Job: hold the stator of an external-rotor fan motor on its flange, and carry both rotor bearings inside. All heights are from the flange's mounting face.

Outside it meets the flange's hub (aluminium, 26 mm bore, top face at 18 mm) and the stator stack (steel, 26 mm bore, from 36.5 to 59.5 mm). Between the two, the stack's plastic insulator stands round it from 18.7 mm up, with a bore of 28.6 mm. Inside sit two 608 bearings, 22 x 7 mm, at 24 to 31 mm and 56 to 63 mm. A spring pushes their outer rings toward each other with 39 N; the largest abutment bore for a 608 is 20 mm. A cap closes the rear end, 2 mm above the face. Its plug is 22.1 mm across, with a snap bead of 22.9 mm lying 7.5 to 10 mm in.

The rotor weighs 1.1 kg and turns at up to 3,600 rpm. Starting torque is 0.35 N m. The bearings must not be squeezed by the fits outside. The part also earths the stack. Yearly need: 20,000.

Everything here is round and the bearing seats must be true, so it is turned. Drawn S355 tube of 28 x 20 mm leaves both the collar and the middle bore as bought. The 20 mm bore gives each outer ring a 1 mm shoulder, on the side toward which the spring pushes it.

The collar fills the space from 18 to 36.5 mm and locates flange and stack axially. Reliefs 1.5 mm wide on both sides let their faces seat fully. The lands are 26.05 mm, 0.05 mm tight in each bore.

The rear seat lies under the collar, clear of the hub. The front seat lies partly inside the stack, so the outside drops to 25.8 mm above 52 mm and the stack does not touch it there. Seats are 21.99 mm.

Behind the rear seat the bore opens to 22.2 mm, so the bearing slides in freely. A groove of 23.1 mm takes the cap's bead.

CAD program (build123d, mm):

```python
"""Bearing tube, drawn from its rear end, which lies TUBE_Z above the flange's mounting face."""

from build123d import *

STACK_Z = 36.5  # underside of the stator stack
BEARING_D = 22
BEARING_W = 7
BEARING_Z, SEAT_D = (24, 56), BEARING_D - 0.01  # seats M7, clear of the tube's press fits
TUBE_D, TUBE_GRIP, TUBE_COLLAR, TUBE_BORE = 26, 0.05, 28, 20
TUBE_Z, TUBE_H, TUBE_CHAMFER = 2, 62, 0.4
RELIEF_W, RELIEF_D = 1.5, 25.4  # at both sides of the collar
PILOT_D, PILOT_Z, ENTRY_D = 25.8, 52, 22.2  # free of the stack round the front seat; bore behind the rear seat
BEAD_Z = 7.5
SNAP_D = 23.1
SNAP_W = 2.5
HUB_H = 18
UP = (Align.CENTER, Align.CENTER, Align.MIN)

with BuildPart() as tube:
    Cylinder(PILOT_D / 2, TUBE_H, align=UP)
    Cylinder((TUBE_D + TUBE_GRIP) / 2, PILOT_Z - TUBE_Z, align=UP)  # knurled near both shoulders; the knurl is not drawn
    with Locations((0, 0, (HUB_H + STACK_Z) / 2 - TUBE_Z)):
        Cylinder(TUBE_COLLAR / 2, STACK_Z - HUB_H + 2 * RELIEF_W, mode=Mode.SUBTRACT)
        Cylinder(RELIEF_D / 2, STACK_Z - HUB_H + 2 * RELIEF_W)
        Cylinder(TUBE_COLLAR / 2, STACK_Z - HUB_H)
    Hole(TUBE_BORE / 2)
    Cylinder(SEAT_D / 2, BEARING_Z[0] + BEARING_W - TUBE_Z, align=UP, mode=Mode.SUBTRACT)
    Cylinder(ENTRY_D / 2, BEARING_Z[0] - TUBE_Z, align=UP, mode=Mode.SUBTRACT)
    with Locations((0, 0, BEAD_Z)):
        Cylinder(SNAP_D / 2, SNAP_W, align=UP, mode=Mode.SUBTRACT)
    with Locations((0, 0, BEARING_Z[1] - TUBE_Z)):
        Cylinder(SEAT_D / 2, TUBE_H, align=UP, mode=Mode.SUBTRACT)
    rims = tube.edges().filter_by(GeomType.CIRCLE).group_by(Axis.Z)
    chamfer(rims[0] + rims[-1], TUBE_CHAMFER)

result = tube.part
```
